- Closes one long side of a linear slider and half of its top. The same piece should serve left and right; 200 a year.
- Datum: underside and mid-plane of the steel channel, which is 74 mm wide, 28 mm high and 620 mm long between end plates 80 mm wide.
- Fixing points in the channel's side: two M3 threads, 24 mm up and 21 mm from each end.
- Inside, a moving block reaches 51 mm up and 26.5 mm out; its grease nipples reach 33.5 mm out.
- A neck 22 mm wide runs along the middle. The moving table's underside is 56 mm up.
- A steel strip, 32 mm wide and 0.1 mm thick, lies over the gap at 55 mm and must be held down magnetically.
- Greasing access: 42 mm up, 205 mm from mid-length, to the left as one faces either side, so toward opposite ends.
- Dusty air; a 50 N push by hand.

This is one constant section, 619.4 mm long, needed 200 times a year. An extrusion die suits that better than milling a thin angle from solid, so it is 6063, sawn, drilled and anodised.

The foot is 3 mm thick where it lies on the channel and takes the countersunk M3 screws. Above the channel the wall thins to 2 mm, which leaves 4.5 mm outside the nipples. The top is 2.5 mm thick, and its underside clears the moving block by 1.5 mm.

The top ends 12 mm from the mid-plane, so two covers leave a 24 mm slot for the 22 mm neck. Along that edge a step, 4 mm wide and 1 mm deep, takes a magnet strip flush with the 55 mm face, and the steel strip lies flat.

The screw holes are symmetrical about mid-length, so the piece turned end for end fits the other side. An 8 mm hole gives access for greasing, and a blind rubber grommet keeps the dust out of it the rest of the time.

CAD program (build123d, mm):

```python
"""Side cover."""

from build123d import *

CLEARANCE = {3: 3.4, 4: 4.5, 5: 5.5, 6: 6.6, 8: 9}
BODY_L, BODY_W, BODY_H = 620, 80, 55
BASE_W, BASE_H = 74, 28
COVER_SCREW_X, COVER_SCREW_H = 21, 24
COVER_FOOT, COVER_R, COVER_T, COVER_GAP = 19, 4, 2.5, 0.3
SLOT_W, MAGNET_W, MAGNET_T = 24, 4, 1
OILING_X, OILING_D, COVER_WALL = 205, 8, 2  # hole in each side cover, from its middle, for the nipples
NIPPLE_H = 42
HIGH = (Align.CENTER, Align.CENTER, Align.MAX)
FACING = {"+X": (0, 90, 0), "-X": (0, -90, 0), "+Y": (-90, 0, 0), "-Y": (90, 0, 0), "+Z": (0, 0, 0), "-Z": (180, 0, 0)}


def spots(side, level, points):
    """Places on the face that looks toward side, z outward. Each point gives the two other coordinates, in order."""
    k = "XYZ".index(side[1])
    return [Location((*p[:k], level, *p[k:]), FACING[side]) for p in points]


def on(side, level, points):
    return Locations(*spots(side, level, points))


def bore(d, depth, lead_in=0):
    Cylinder(d / 2, depth, align=HIGH, mode=Mode.SUBTRACT)
    if lead_in:
        Cone(d / 2, d / 2 + lead_in, lead_in, align=HIGH, mode=Mode.SUBTRACT)


def countersink(d, sunk=0):
    """The mouth for an ISO 10642 head that lies sunk under the face."""
    return round(2.24 * d + 2 * sunk, 2)


def countersunk(d, through, sunk=0):
    bore(CLEARANCE[d], through, (countersink(d, sunk) - CLEARANCE[d]) / 2)


def nearest(shapes, *points):
    return [shapes.sort_by_distance(p)[0] for p in points]


def side_cover_section():
    outer, lip, step = BODY_W / 2, SLOT_W / 2, BASE_H + 2
    with BuildSketch(Plane.YZ) as section:
        Polygon((BASE_W / 2, COVER_FOOT), (outer, COVER_FOOT), (outer, BODY_H), (lip + MAGNET_W, BODY_H), (lip + MAGNET_W, BODY_H - MAGNET_T),
                (lip, BODY_H - MAGNET_T), (lip, BODY_H - COVER_T), (outer - COVER_WALL, BODY_H - COVER_T), (outer - COVER_WALL, step + 1), (BASE_W / 2, step), align=None)
        fillet(nearest(section.vertices(), (outer, BODY_H)), COVER_R)
        fillet(nearest(section.vertices(), (outer - COVER_WALL, BODY_H - COVER_T)), COVER_R - COVER_WALL)
    return section.sketch


with BuildPart() as cover:
    extrude(side_cover_section(), amount=BODY_L / 2 - COVER_GAP, both=True)
    with on("+Y", BODY_W / 2, [(side * (BODY_L / 2 - COVER_SCREW_X), COVER_SCREW_H) for side in (-1, 1)]):
        countersunk(3, (BODY_W - BASE_W) / 2)
    with on("+Y", BODY_W / 2, [(OILING_X, NIPPLE_H)]):
        bore(OILING_D, COVER_WALL)

result = cover.part
```
